Twelve times a year we need a lid for a robot's gear case that also holds the drive motor upright. Datum: underside of the lid on the main axis, z up, motor toward +x.

- Case below: lobes of radius 390, 178 and 80 at x 0, 496 and 688. M8 screws at radius 379, angles 35, 76, 118, 159, 201, 242, 284, 325°, and at radius 167 round x 496, ±70° and ±110°. Ø8 dowel at radius 379, 180°.
- Motor: 210 square, 70 kg, 224 N m peak, face at z 122, x 688. Pilot Ø200 × 4, four M12 on 235 at 45°, 112 × 4 O-ring. Its Ø104 pinion goes in with it, and its foot runs in a bearing in the case.
- Idler pin: Ø40, pressed into the case, top at z 16, x 496.
- Hollow shaft Ø165, top z 18, turning in a 190 × 13 seal.
- Fixed cable tube: Ø142 seat, flange at z 48, six M8 on 162 from 30°.
- M12×1.5 oil filler.

Oil splashes inside; dust settles outside.

Lid and motor stand are one ductile-iron casting, so the motor's pilot, the idler's upper seat and the dowel hole are machined in one piece and hold the gears' centre distance at the top; the case holds it at the feet of pin and pinion. A separate stand would add a joint in that chain. Printed sand suits twelve a year and the undercut below the motor plate.

The lid is 14 thick and follows the case's three lobes, but goes out to radius 93 round the motor, for three screws. Six low ribs run out from the central neck. The neck, Ø230 and 48 high, has room for the shaft seal below and the tube's long seat and screws above.

The motor stands on a Ø140 column bored to 110, so the 104 pinion passes with 3 mm all round and comes out with its motor. Above the column a collar spreads to a 220 square plate, 28 thick, for the M12 threads. The O-ring lies in a step in the pilot's floor.

A Ø90 boss takes the idler pin's top in a 40.1 bore, with 0.05 mm of play all round. At peak torque the two meshes push the pin with 9.3 kN, 23 above its seat in the case, which bends its top by only 0.005 mm. So the pin stands on its lower seat, and the boss catches it should it lean. The bore must stay this close all the same: pin and dowel locate the lid on the case, and with it the motor's pilot.

These three M8 stand at radius 82 round x 688, at 0° and ±90°. Without them the nearest screws are 207 from the motor's axis, and over 500 of the joint's edge runs without one. At peak torque the teeth push the motor's front bearing sideways with 770 N, 138 above the joint. That is 106 N m, while the 86 kg of motor and stand hold down only 67 at the rim of a lobe of radius 80, so the joint would gape there and let oil out. One screw alone, 82 from the motor's axis, holds the 106 N m with 1.3 kN, and an M8 clamps with over 15.

A lobe of 80 has no room for them: with its head clear of the column, a screw's hole would break out through the rim. So the case's designer is asked to take the case's motor lobe out to 93 too, with three M8 threads, 18 deep, at the same places. The collar stands over these screws, so their holes and the faces for their heads are cut from below. It leaves 43 free above the lid: a screw 25 long, 33 with its head, goes in from the side and is tightened with a short key.

CAD program (CadQuery, mm):

```python
"""Motor pedestal."""

from math import cos, radians, sin, sqrt, tan
import cadquery as cq

LEAD_IN = 1  # chamfer at the mouth of each seat and the end of each shaft
EDGE_BREAK = 0.5  # chamfer at the mouth of a hole that a hand meets


def polar(radius, angle, about=(0, 0)):
    return (about[0] + radius * cos(radians(angle)), about[1] + radius * sin(radians(angle)))


def circle_of(d, count, start=0, about=(0, 0)):
    return [polar(d / 2, start + 360 * k / count, about) for k in range(count)]


LID_SEAL = (165, 190, 13)
MOTOR_PILOT, MOTOR_SCREW_CIRCLE = 200, 235
MOTOR_SPIGOT = 4
O_RING = (112, 4)  # bore, cord
O_RING_ROOM = 3.1
PILOT_DEEP = MOTOR_SPIGOT + 1

TURRET_PINION, IDLER, TURRET_WHEEL = 4 * 24 / 2, 4 * 72 / 2, 4 * 176 / 2  # pitch radii
IDLER_R = TURRET_WHEEL + IDLER
MOTOR_R = IDLER_R + IDLER + TURRET_PINION
CASE_Z = 978
LID_THICK = 14
MOTOR_Z = 1100
CASE_LOBES = [(0, 390), (IDLER_R, 178), (MOTOR_R, 93)]  # place along x, outside radius; the last has room for screws outside the column
COLUMN_D = 140
COLUMN_BORE = 110
IDLER_BOSS_D = 90
IDLER_BOSS_TOP = 30
COLLAR_D, COLLAR_Z, PEDESTAL_PLATE, PEDESTAL_THICK, PEDESTAL_Z = 220, 57, 220, 28, MOTOR_Z - CASE_Z
LID_NECK = 230
LID_NECK_HIGH = 48
TUBE_SEAT = 142
TUBE_SCREWS = circle_of(162, 6, 30)
LID_SCREWS = [polar(CASE_LOBES[0][1] - 11, angle) for angle in (35, 76, 118, 159, 201, 242, 284, 325)]
LID_SCREWS += [polar(CASE_LOBES[1][1] - 11, angle, (IDLER_R, 0)) for angle in (70, 110, 250, 290)]
LID_SCREWS += [polar(CASE_LOBES[2][1] - 11, angle, (MOTOR_R, 0)) for angle in (0, 90, 270)]  # under the collar
LID_DOWEL = polar(CASE_LOBES[0][1] - 11, 180)  # it and the idler's pin locate the lid


def revolved(corners, at=(0, 0)):
    """Half a section through corners (diameter, z), revolved about the vertical through `at`."""
    return (
        cq.Workplane("XZ")
        .polyline([(d / 2, z) for d, z in corners])
        .close()
        .revolve()
        .translate((at[0], at[1], 0))
    )


def case_outline(fillet=30):
    """The lobes' outline, with fillets where they meet."""
    upper = []
    for (x0, r0), (x1, r1) in zip(CASE_LOBES, CASE_LOBES[1:]):
        apart, reach0, reach1 = x1 - x0, r0 + fillet, r1 + fillet
        along = (apart**2 + reach0**2 - reach1**2) / (2 * apart)
        high = sqrt(reach0**2 - along**2)
        upper.append((x0 + along * r0 / reach0, high * r0 / reach0))
        upper.append((x1 + (along - apart) * r1 / reach1, high * r1 / reach1))
    lower = [(x, -y) for x, y in reversed(upper)]
    sketch = cq.Workplane("XY").moveTo(*lower[-1]).threePointArc((-CASE_LOBES[0][1], 0), upper[0])
    for point in upper[1:] + lower:
        sketch = sketch.tangentArcPoint(point, relative=False)
    return sketch.close()


# Lid, neck and idler boss
lid = (
    case_outline()
    .extrude(LID_THICK)
    .union(cq.Workplane("XY").circle(LID_NECK / 2).extrude(LID_NECK_HIGH))
    .union(cq.Workplane("XY", origin=(IDLER_R, 0, 0)).circle(IDLER_BOSS_D / 2).extrude(IDLER_BOSS_TOP))
)

# Ribs
for angle in (0, 60, 120, 180, 240, 300):
    end = MOTOR_R - 60 if angle == 0 else 340
    rib = (
        cq.Workplane("XZ")
        .polyline([(LID_NECK / 2 - 5, 10), (end, 10), (end, 18), (LID_NECK / 2 - 5, 22)])
        .close()
        .extrude(8, both=True)
        .rotate((0, 0, 0), (0, 0, 1), angle)
    )
    lid = lid.union(rib)

# Column, collar and motor plate
column = cq.Workplane("XY", origin=(MOTOR_R, 0, 0)).circle(COLUMN_D / 2).extrude(COLLAR_Z)
collar = (
    cq.Workplane("XY", origin=(MOTOR_R, 0, COLLAR_Z))
    .circle((COLLAR_D - 4) / 2)
    .extrude(PEDESTAL_Z - 5 - COLLAR_Z)
    .faces("<Z")
    .edges()
    .fillet(14)
)
plate = (
    cq.Workplane("XY", origin=(MOTOR_R, 0, PEDESTAL_Z - PEDESTAL_THICK))
    .box(PEDESTAL_PLATE, PEDESTAL_PLATE, PEDESTAL_THICK, centered=(True, True, False))
    .edges("|Z")
    .fillet(14)
)
part = lid.union(column).union(collar).union(plate)

# Column bore, O-ring step and motor pilot
ring_d = O_RING[0] + 2 * O_RING[1] + 0.2
ring_z = PEDESTAL_Z - MOTOR_SPIGOT - O_RING_ROOM
pilot_z = PEDESTAL_Z - PILOT_DEEP
part = part.cut(revolved([
    (0, 0),
    (COLUMN_BORE, 0),
    (COLUMN_BORE, ring_z),
    (ring_d, ring_z),
    (ring_d, pilot_z),
    (MOTOR_PILOT, pilot_z),
    (MOTOR_PILOT, PEDESTAL_Z - LEAD_IN),
    (MOTOR_PILOT + 2 * LEAD_IN, PEDESTAL_Z),
    (0, PEDESTAL_Z),
], (MOTOR_R, 0)))

# Seal seat, shaft clearance and tube seat
shaft_d = LID_SEAL[0] + 5
shaft_top = LID_SEAL[2] + 9
part = part.cut(revolved([
    (0, 0),
    (LID_SEAL[1] + 2 * LEAD_IN, 0),
    (LID_SEAL[1], LEAD_IN),
    (LID_SEAL[1], LID_SEAL[2]),
    (shaft_d, LID_SEAL[2]),
    (shaft_d, shaft_top),
    (TUBE_SEAT, shaft_top),
    (TUBE_SEAT, LID_NECK_HIGH - 1),
    (TUBE_SEAT + 2, LID_NECK_HIGH),
    (0, LID_NECK_HIGH),
]))

# Idler pin and dowel, from below
part = part.cut(revolved([(0, 0), (40.1 + 2 * LEAD_IN, 0), (40.1, LEAD_IN), (40.1, 18), (0, 18)], (IDLER_R, 0)))
part = part.cut(revolved([(0, 0), (8 + 2 * EDGE_BREAK, 0), (8, EDGE_BREAK), (8, LID_THICK + 2), (0, LID_THICK + 2)], LID_DOWEL))

# Lid screws with their faces, and the oil port for a taper plug DIN 906
lid_top = cq.Workplane("XY", origin=(0, 0, LID_THICK))
part = part.copyWorkplane(lid_top).pushPoints(LID_SCREWS).cboreHole(9, 16, 2)
part = part.copyWorkplane(lid_top).pushPoints([(0, -330)]).hole(12)

# Motor screws, M12; threads are plain, at the major diameter
part = (
    part.copyWorkplane(cq.Workplane("XY", origin=(0, 0, PEDESTAL_Z)))
    .pushPoints(circle_of(MOTOR_SCREW_CIRCLE, 4, 45, (MOTOR_R, 0)))
    .hole(12, PEDESTAL_THICK + 4)
)

# Tube screws, M8
thread_end = LID_NECK_HIGH - 16
drill, drill_end = 6.8, thread_end - 3 * 1.25
for point in TUBE_SCREWS:
    part = part.cut(revolved([
        (0, LID_NECK_HIGH),
        (8, LID_NECK_HIGH),
        (8, thread_end),
        (drill, thread_end),
        (drill, drill_end),
        (0, drill_end - drill / 2 / tan(radians(59))),
    ], point))

result = part
```
